- One of two long members, 640 apart, in the floor frame of a palletizing cell.
- Datum: front end, and the floor. The front end is welded to a crossbar 150 high; the free length behind it is 1603 to a 3 mm end plate.
- Cross ribs carrying the robot's column meet it 562 and 822 from the front, and a third rib at 1553.
- Floor anchors M16, 92 and 1432 from the front, tightened from above after the frame is down.
- A pallet sensor, 44 x 18 x 40, sits 1112 from the front, looks out sideways 122 above the floor, and must lift out from above. Its lead leaves on the inner side.
- A pallet stands 5 mm from the outer face.
- Load: 1.6 kNm of tilt across the pair, so 2.5 kN up or down.
- Dusty hall; 600 a year.

A straight member with sensor and anchors inside calls for hollow section: S235, 100 x 150 x 3, sawn to 1603, milled and drilled, and coated after welding. Its height matches the crossbar, so the frame's top is flat.

Lifted by 2.5 kN between the anchors, it bends with about 830 Nm. With 63 cm³ of section modulus that is 13 MPa.

Each anchor has a 17.5 mm hole in the lower wall and a 38 mm hole above it, through which washer and socket go in. Crushing the section between nut and floor is avoided, as the nut bears on the lower wall only.

The sensor drops through a 60 x 32 opening with two M4 threads beside it for a lid. Two 22 mm holes, 28 below the top, serve as its window and its lead's way out; one drilling suits both hands of beam.

CAD program (CadQuery, mm):

```python
"""Side beam."""

import cadquery as cq

CLEAR = {2.5: 2.9, 3: 3.4, 4: 4.5, 5: 5.5, 6: 6.6, 8: 9, 12: 13.5, 16: 17.5}
BEAM_H, BEAM_W, BEAM_WALL = 150, 100, 3
BASE_FRONT = -792
BASE_LENGTH = 1716
PAD = (80, 68, 10)
ANCHOR_Y = (-600, 740)
ANCHOR_HOLE = 38
SENSOR_Y = 420
SENSOR_OPENING = (60, 32)
SENSOR_LID_SCREW_Y = 26
LENS_DOWN = 28
GROMMET_HOLE = 22


def box_tube(w, h, wall, length):
    """A length of hollow section along z, about its middle."""
    outer = cq.Workplane("XY").box(w, h, length).edges("|Z").fillet(2 * wall)
    inner = cq.Workplane("XY").box(w - 2 * wall, h - 2 * wall, length).edges("|Z").fillet(wall)
    return outer.cut(inner)


SIDE_BEAM_L = BASE_LENGTH - PAD[2] - BEAM_W - BEAM_WALL
SIDE_BEAM_Y = BASE_FRONT + BEAM_W + SIDE_BEAM_L / 2
SENSOR_SEAT = (0, BEAM_H / 2, SIDE_BEAM_Y - SENSOR_Y)  # on the side beam's top


def make_side_beam():
    """Along z about its middle, with y up: the front end is at z = 801.5, and the floor at y = -75.
    ANCHOR_Y and SENSOR_Y count rearward from the column's axis, which is 692 behind the front end.
    The pallet sensor, and the washer and socket for two floor anchors M16, go in from above."""
    anchors = [(0, SIDE_BEAM_Y - y) for y in ANCHOR_Y]
    anchor_holes = (
        cq.Workplane("XZ", origin=(0, BEAM_H / 2, 0))
        .pushPoints(anchors)
        .circle(ANCHOR_HOLE / 2)
        .extrude(BEAM_WALL)
    )
    floor_holes = (
        cq.Workplane("XZ", origin=(0, -BEAM_H / 2, 0))
        .pushPoints(anchors)
        .circle(CLEAR[16] / 2)
        .extrude(-BEAM_WALL)
    )
    grommet_holes = (
        cq.Workplane("YZ", origin=(0, BEAM_H / 2 - LENS_DOWN, SENSOR_SEAT[2]))
        .circle(GROMMET_HOLE / 2)
        .extrude(BEAM_W / 2, both=True)
    )
    lid_screw_holes = (
        cq.Workplane("XZ", origin=SENSOR_SEAT)
        .pushPoints([(0, side * SENSOR_LID_SCREW_Y) for side in (-1, 1)])
        .circle(4 / 2)
        .extrude(BEAM_WALL)
    )
    sensor_opening = (
        cq.Workplane("XZ", origin=SENSOR_SEAT)
        .rect(*SENSOR_OPENING)
        .extrude(BEAM_WALL)
        .edges("|Y")
        .fillet(8)
    )
    return (
        box_tube(BEAM_W, BEAM_H, BEAM_WALL, SIDE_BEAM_L)
        .cut(anchor_holes)
        .cut(floor_holes)
        .cut(grommet_holes)
        .cut(lid_screw_holes)
        .cut(sensor_opening)
    )


result = make_side_beam()
```
